A front caster of a 40 kg robot hangs from this part, which carries it out from a rocking pivot block. In plan, from the pivot's centre, the caster's swivel is 60 mm ahead and 44 mm inboard. The caster has a 48 mm square plate with M5 clearance holes on a 36 mm square, and its wheel trails by 20 mm in any direction. The block's flat underside is 51 mm wide and runs from 16 mm ahead to 24 mm behind, with M6 threads 12 mm behind and 16 mm to each side. A rubber buffer, 20 mm in diameter with an M6 stud, must stand on top 54 mm ahead and 9 mm inboard, to meet the chassis when the drive wheel, behind the pivot, drops and the caster rises. Sills load the caster with up to 600 N. Half of the 24 made a year go on the left, half on the right.

Everything bolts to two flat faces, so a flat plate does it, laser-cut from S235, then drilled, tapped and zinc plated. With no fold it has no hand: turned over, the left arm is the right one.

The worst load comes when the caster trails forward. Its contact is then 64 mm ahead of the block's front edge. Counting only 60 mm of the arm's width, 600 × 64/(60 × 6²/6) = 107 MPa, under half of the 235 MPa yield. At 4 mm the same sum gives 240 MPa, which leaves no margin.

The outline runs from the block's width to a 52 mm end that covers the caster's plate with 2 mm to spare. Two 6.6 mm holes take the block's bolts, and four of 5.5 mm the caster's. The buffer screws straight into a tapped M6 hole, as 6 mm of steel gives enough thread.

The part in CadQuery (millimetres):

```python
"""Caster arm. The left one; turned over, it is the right one.

The origin is on the robot's centre line, level with the arm's underside: x runs outboard and -y ahead, and the pivot's centre is at (114, -100) in plan.
"""

import cadquery as cq

FRONT_CASTER = (70, -160)
CASTER_PLATE = (48, 2.5)
CASTER_HOLES = 36
ROCKER_T = 6
PIVOT_X = 114
PIVOT_Y = -100
PIVOT_BLOCK = (51, 70, 61)
PIVOT_STEP = 24
ARM_BOLTS = [(-16, 12), (16, 12)]  # from the pivot
BUFFER_AT = (105, PIVOT_Y - 54)
CLEAR = {3: 3.4, 4: 4.5, 5: 5.5, 6: 6.6, 8: 9}


def corners(width, depth, at=(0, 0)):
    return [(at[0] + a * width / 2, at[1] + b * depth / 2) for a in (-1, 1) for b in (-1, 1)]


def moved(points, at):
    return [(at[0] + x, at[1] + y) for x, y in points]


CASTER_SCREWS = corners(CASTER_HOLES, CASTER_HOLES)
ARM_SCREWS = moved(ARM_BOLTS, (PIVOT_X, PIVOT_Y))
STEP_Y = PIVOT_Y + PIVOT_STEP

(x, y), half, root, wide = FRONT_CASTER, CASTER_PLATE[0] / 2 + 2, STEP_Y - 0.5, PIVOT_BLOCK[0] / 2
result = (
    cq.Workplane("XY")
    .polyline([(PIVOT_X - wide, root), (x - half, y + half), (x - half, y - half), (x + half, y - half), (PIVOT_X + wide, y + half), (PIVOT_X + wide, root)])
    .close()
    .extrude(ROCKER_T)
    .edges("|Z")
    .fillet(4)
    .faces(">Z")
    .workplane(origin=(0, 0, 0))
    .pushPoints(moved(CASTER_SCREWS, FRONT_CASTER))
    .hole(CLEAR[5])
    .pushPoints(ARM_SCREWS)
    .hole(CLEAR[6])
    .pushPoints([BUFFER_AT])
    .hole(6)
)
```
